Please design the case of an electrolytic capacitor. It holds a wound roll in glycol electrolyte at up to 85 °C, and must stand 8 bar until the vent opens.

Heights are from the roll's lower end, and there is room for 5 mm below it. The roll is 70 mm across and 115 mm long, with a 10 mm hollow core. It gives its heat off downwards, and must not shift sideways.

A rigid cover, 73.2 mm across, closes the front. Its lower edge is a 45° cone, radius 33.8 at height 125.45, widening upwards. Its upper shoulder is a 45° cone from radius 34 at 131.66 to 30.7 at 134.95. It must be held both ways for good. A rubber ring, bore 68, 1.9 wide and 3 thick, lies on the cover's step at 128.95 and needs squeezing to 2.25.

A clamp presses on the front rim at 136.2 with 800 N. A 7 mm tie goes round the outside at 125.6. Outside diameter: 76.1 at most.

A seamless cup cannot leak at a joint, so I extrude it from a soft 3003 slug and iron the wall. Bead and lip are rolled once the cover is in.

The wall is 1.2 mm: at 8 bar, 0.8 × 36.8 / 1.2 = 25 MPa. The flat floor needs more. So thin a wall hardly clamps its edge, so I reckon it as freely supported, and 5 mm gives 1.24 × 0.8 × 36.8² / 5² = 54 MPa. Soft 3003 would yield at about 40 MPa, but the slug, some 15 mm thick, is squeezed to 5 mm here, and metal worked that hard stands over 100. A 12 mm pin grows out of the floor, tapering from 10.8 mm at its root to 10 at the tip. It enters the core easily and wedges there.

The bead has 45° flanks to match the cover's lower cone, and is just narrow enough for the tie to bear on both its shoulders. The lip is curled through 295° with an outside radius of 2.5 mm. Its round does two jobs: it bears on the cover's shoulder, and its lowest point, at 131.2, leaves the ring 2.25 mm.

The curl is the weak spot. I estimate its inner skin to be about at yield at 8 bar, so samples must be pressure-tested.

The model, in CadQuery:

```python
"""Can. As beaded and curled round the cover. Heights are from the floor's underside, 5 mm below the roll's lower end."""

from math import cos, radians, sin, sqrt, tan
import cadquery as cq

CAN_R, CASE_L = 38, 142
FLOOR_R = 2
CURL_R = 2.5
CURL_ANGLE = 295  # the lip's edge runs on past the seal, up to the wall
WALL, FLOOR_T, HEEL_R, PIN_L = 1.2, 5, 2.5, 12  # floor, bead and lip outlast the vent
BEAD_DEPTH, BEAD_R = 2.5, 2  # narrower than the tie, which bears on both its shoulders
SLEEVE_T = 0.4
CAN_L = CASE_L - 2 * SLEEVE_T
STEP_Z = 3.5
PEG_TIP_R = 2.5
PEG_TAPER = 2
SEAL_T = 3
SEAL_SQUEEZE = 0.75
CORE_D = 10
CATHODE_OUT = 1  # the cathode's edge stands out of the paper and is crushed on the floor, to pass the heat
BEAD_Z = CAN_L - 2 * CURL_R + SEAL_SQUEEZE - SEAL_T - STEP_Z


def peg_r(length):
    """Radius of the floor's pin, so far from its tip."""
    return CORE_D / 2 + length * tan(radians(PEG_TAPER))


def arc(x, z, r, start, end):
    """Start, middle and end point of an arc about (x, z)."""
    return [(x + r * cos(radians(a)), z + r * sin(radians(a))) for a in (start, (start + end) / 2, end)]


def bead_arcs(inset):
    """The bead's three rounds, from the bottom up, so far inside the can's outer face."""
    shoulder = BEAD_DEPTH + BEAD_R * tan(radians(22.5))
    return [
        arc(CAN_R - BEAD_R, BEAD_Z - shoulder, BEAD_R - inset, 0, 45),
        arc(CAN_R - BEAD_DEPTH + BEAD_R * sqrt(2), BEAD_Z, BEAD_R + inset, 225, 135),
        arc(CAN_R - BEAD_R, BEAD_Z + shoulder, BEAD_R - inset, -45, 0),
    ]


# the lip's round bears on the seal and on the cover's shoulder
curl = [
    arc(CAN_R - CURL_R, CAN_L - CURL_R, CURL_R, 0, CURL_ANGLE),
    arc(CAN_R - CURL_R, CAN_L - CURL_R, CURL_R - WALL, CURL_ANGLE, 0),
]
bead_inside = [points[::-1] for points in reversed(bead_arcs(WALL))]

# half section: up the outside, round the lip and down the inside to the floor and its pin
section = cq.Workplane("XZ").moveTo(0, 0).lineTo(CAN_R, 0)
for start, middle, end in bead_arcs(0) + curl + bead_inside:
    section = section.lineTo(*start).threePointArc(middle, end)

can = (
    section.lineTo(CAN_R - WALL, FLOOR_T)
    .lineTo(peg_r(PIN_L), FLOOR_T)
    .lineTo(peg_r(0), FLOOR_T + PIN_L)
    .lineTo(0, FLOOR_T + PIN_L)
    .close()
    .revolve(360, (0, 0, 0), (0, 1, 0))
)

can = can.faces("%PLANE").faces("<Z").edges("%CIRCLE").fillet(FLOOR_R)
can = can.faces("%PLANE").faces(">Z").edges("%CIRCLE").fillet(PEG_TIP_R)
can = can.faces("%PLANE").faces(">Z[1]").edges(cq.selectors.RadiusNthSelector(-1)).fillet(HEEL_R)
can = can.faces("%PLANE").faces(">Z[1]").edges(cq.selectors.RadiusNthSelector(0)).fillet(CATHODE_OUT / 2)

result = can
```
